This part hangs a toy robot's right leg from its hip and rocks it. x outward from the robot's mid-plane, y backward, z up from a level 1.1 mm above the floor; leg upright.
- Hip: a 4 mm steel pin at (y 8, z 116), 3.9 mm long between its shoulders, from x 19.85.
- Drive: a 6 mm crank pin circles (3, 91) at 4 mm and reaches x 22.8.
- An arm link's 2.9 mm peg, 2.8 mm long, enters from x 19.8 at (−5, 125.3).
- The leg shell has a 7.3 mm key at (2, 78), to be held without play, and a 2.3 mm screw at (6.6, 100).
- The torso's waist has a guide slot, x 19.4 to 26.1, up to z 107. The gear case has a prop at x 19.85, z 124.6.
- A levelling strip, x 23.4 to 24.9, hangs from a pin at (−6, 116) and swings with the leg. Its rear edge comes to y −2.8 at its 6.4 mm eye, and to y −3 below it. The pin's boss on the gear case, 6 mm thick, reaches x 23.25.
- Blocks in the torso, z 111.4 to 120.8, back the heads of the hip and link pins: behind y 6 from x 24 outward, and ahead of y −4 from x 25.3 outward.
- Load: 70 N sideways at the floor. Report what is reached.
- 200,000 a year.

Sideways force rules the section. When the foot is pushed outward, the waist guide and the prop, about 19 mm apart, hold the part like a lever that reaches 105 mm down to the floor. When it is pushed inward, the prop can't pull, and the hip pin's head holds instead, about 12 mm above the guide; the bending at the guide is the same.

A 2.6 mm plate carries the holes. Two ribs bring it to 5.8 mm where it bends most, and no hole cuts them there. At 45 N the stress is 4.7 N m/37 mm³, or about 130 MPa, the limit I set for moist glass-filled nylon. So the 70 N is missed. More depth isn't available, as the guide ends 0.3 mm beyond the ribs.

The part is moulded from its top end, so the fibres run along the ribs.

The crank pin runs in a slot 6.25 mm wide that points at the hip. The pin slides along it and pushes across it, which rocks the leg 9° each way. Three crush ribs in a 7.7 mm hole grip the key without play. Their tips lie on a 7.15 mm circle, and the key, with its draft, is 7.32 to 7.35 mm thick there, so they bite 0.17 to 0.2 mm on the diameter. On a 7.3 mm circle the bite would be only 0.02 to 0.05 mm, which moulding scatter can use up. The hip hole is 4.1 mm, in a boss 3.6 mm long.

CAD program (FreeCAD, mm):

```python
"""Right leg carrier, drawn lying on its inner face: x is the brief's -y, y is its z, and z is its x less 20 mm.

leg_carrier() draws the left one, whose x is the brief's y; it is mirrored at the end."""

import math
import FreeCAD as App
import Part
from FreeCAD import Vector

LONG_SCREW = (2.3, 12)
LEAD_IN = 0.3  # on bores and crush ribs
HIP = (8, 116)
CRANK = (3, 91)
THROW = 4
HORN = (-5, 125.3)  # the carrier drives the arm link here
SLOT_LEAN = math.degrees(math.atan2(HIP[0] - CRANK[0], HIP[1] - CRANK[1]))
LEG_GUIDE_TOP = 107
CRADLE = (111.4, 120.8)  # bottom and top of the blocks that back the heads of the hip and link pins
CARRIER_X = (20, 22.6)
CARRIER_RIB_X = 25.8
CARRIER_BOSS_X = 23.6
CARRIER_SCREW, CARRIER_KEY, KEY_HOLE, KEY_GRIP = (6.6, 100), (2, 78), 7.7, 7.15  # three crush ribs in the hole centre the key without play, as it sets the leg's length; the key is at least 7.32 thick there
CARRIER_SPINE, CARRIER_GROOVE, CARRIER_RAIL = (-2.1, 5), (0.8, 2.1), 2.4  # y from and to; the wall round the slot
PROP_V = 124.6  # the gear case backs the carrier's top here
FLOAT = 0.15
PIN_PLAY = 0.1
HIP_PIN = (3, 8, 4, CARRIER_BOSS_X - CARRIER_X[0] + 2 * FLOAT, 5.4, 1)
PEG_HOLE = 3.15
CRANK_PIN = 6


def turned(point, angle, about=(0, 0)):
    c, s, u, v = math.cos(math.radians(angle)), math.sin(math.radians(angle)), point[0] - about[0], point[1] - about[1]
    return (about[0] + u * c - v * s, about[1] + u * s + v * c)


def inset(points, by):
    """The corners of an outline, moved inward."""
    ring = [Vector(*p, 0) for p in points]
    way = math.copysign(1, sum(a.cross(b).z for a, b in zip(ring, ring[1:] + ring[:1])))
    inward = [Vector(0, 0, way).cross(b - a).normalize() for a, b in zip(ring, ring[1:] + ring[:1])]
    moved = [p + (m + n) * (by / (1 + m.dot(n))) for p, m, n in zip(ring, inward[-1:] + inward, inward)]
    return [(p.x, p.y) for p in moved]


def wire(points, w=0):
    """The closed outline through these points, at level w."""
    return Part.makePolygon([Vector(*p, w) for p in points + points[:1]])


def prism(outline, w0, w1, draft):
    """The outline at w0, drawn out to w1. It narrows on the way, or widens if the draft is negative."""
    by = abs(w1 - w0) * math.tan(math.radians(draft))
    return Part.makeLoft([wire(outline, w0), wire(inset(outline, by), w1)], True, True)


def box(u0, u1, v0, v1):
    return [(u0, v0), (u1, v0), (u1, v1), (u0, v1)]


def slot(a, b, across, w=0):
    """The outline of a slot with its ends centred on a and b, at level w."""
    a, b = Vector(*a, w), Vector(*b, w)
    end = (b - a).normalize() * (across / 2)
    side = Vector(0, 0, 1).cross(end)
    return Part.Wire([
        Part.LineSegment(a - side, b - side).toShape(),
        Part.Arc(b - side, b + end, b + side).toShape(),
        Part.LineSegment(b + side, a + side).toShape(),
        Part.Arc(a + side, a - end, a - side).toShape(),
    ])


def bore(at, w0, w1, d, lead=LEAD_IN):
    """A hole of diameter d from its mouth at w0, where it has a lead-in, to w1."""
    mouth, way = Vector(*at, w0), Vector(0, 0, math.copysign(1, w1 - w0))
    cone = Part.makeCone(d / 2 + lead + 0.5, d / 2, lead + 0.5, mouth - way * 0.5, way)
    return cone.fuse(Part.makeCylinder(d / 2, abs(w1 - w0) - lead, mouth + way * lead, way))


def in_slot(along, across=0.0):
    """A place (y, z) by the slot that the crank pin runs in; along is up from the crank's axis."""
    return turned((CRANK[0] + across, CRANK[1] + along), -SLOT_LEAN, CRANK)


def leg_carrier():
    """Two deep ribs take a sideways force on the foot to the guide in the belt and to the prop on the gear case; no hole cuts them where they bend most."""
    (front, rear), (y, z), crown = CARRIER_SPINE, CARRIER_SCREW, HORN[1] + 2.7
    web, top, wide = CARRIER_X[1] - CARRIER_X[0], CARRIER_RIB_X - CARRIER_X[0], CRANK_PIN / 2 + 0.125 + CARRIER_RAIL
    boss = CARRIER_BOSS_X - CARRIER_X[0]
    spine = [in_slot(-THROW - 2, -wide), in_slot(-THROW - 2, wide), in_slot(THROW + 1, wide), (y + 2.9, z + 0.6), (y + 1.6, z + 2.6), (rear, z + 4.6), (rear, LEG_GUIDE_TOP + 1), (rear - 0.5, CRADLE[0]),
             (rear - 0.5, crown), (front + 0.7, crown), (front + 0.7, CRADLE[0]), (front, LEG_GUIDE_TOP), (front, CRANK[1] + THROW)]

    # ribs, sloping down to both ends
    ribs = prism(spine, web, top, 0.6)
    ribs = ribs.cut(prism(box(*CARRIER_GROOVE, CRANK[1], crown + 1), web - 0.1, top + 1, -0.6))
    low, high = CRANK[1] + THROW + 1, CRADLE[0]
    side_view = [(low - 20, top - 20 * 0.24), (low, top), (high, top), (high + 20, top - 20 * 0.17)]
    side_face = Part.Face(Part.makePolygon([Vector(-20, *p) for p in side_view + side_view[:1]]))
    ribs = ribs.common(side_face.extrude(Vector(40, 0, 0)))

    # web
    outlines = [
        wire(spine),
        wire([(rear - 1, z + 1), (y + 1.2, z + 1), (y + 1.2, LEG_GUIDE_TOP + 1), (HIP[0] + 2.6, HIP[1] - 2.6), (HIP[0], HIP[1] + 3.8), (rear - 1, PROP_V)]),
        slot(HORN, (CARRIER_GROOVE[1], HORN[1]), 5.8),
        slot(in_slot(-THROW), CARRIER_KEY, 9.6),
    ]
    parts = [Part.Face(outline).extrude(Vector(0, 0, web)) for outline in outlines]
    for at, d in [(HIP, 7.7), (CARRIER_KEY, KEY_HOLE + 3.2)]:
        parts.append(Part.makeCylinder(d / 2, web, Vector(*at, 0)))
    carrier = parts[0].multiFuse(parts[1:]).removeSplitter()
    hip_boss = Part.makeCylinder(7.6 / 2, boss - web, Vector(*HIP, web))
    carrier = carrier.multiFuse([ribs, hip_boss]).removeSplitter()

    # crank slot and screw hole, straight through the web and widening above it
    ends = in_slot(-THROW - 0.2), in_slot(THROW + 0.2)
    across, screw = CRANK_PIN + 0.25, LONG_SCREW[0] / 2 + 0.1
    widening = top * math.tan(math.radians(0.6))
    carrier = carrier.cut([
        Part.Face(slot(*ends, across)).extrude(Vector(0, 0, web)),
        Part.makeCylinder(screw, web, Vector(*CARRIER_SCREW, 0)),
    ])
    carrier = carrier.cut([
        Part.makeLoft([slot(*ends, across, web), slot(*ends, across + 2 * widening, web + top)], True, True),
        Part.makeCone(screw, screw + widening, top, Vector(*CARRIER_SCREW, web)),
    ])
    carrier = carrier.cut([
        bore(HORN, 0, web + 0.1, PEG_HOLE),
        bore(CARRIER_KEY, 0, web + 0.1, KEY_HOLE),
        bore(HIP, boss, -1, HIP_PIN[2] + PIN_PLAY, 0.2),
    ])

    # crush ribs
    crush_ribs = []
    for angle in (90, 210, 330):
        at = turned((CARRIER_KEY[0] + KEY_GRIP / 2 + 0.6, CARRIER_KEY[1]), angle, CARRIER_KEY)
        crush_ribs.append(Part.makeCone(0.3, 0.6, 1 - LEAD_IN, Vector(*at, LEAD_IN)))
        crush_ribs.append(Part.makeCylinder(0.6, web - 1, Vector(*at, 1)))
    return carrier.multiFuse(crush_ribs).removeSplitter()


result = leg_carrier().mirror(Vector(0, 0, 0), Vector(1, 0, 0))
Part.show(result)
```
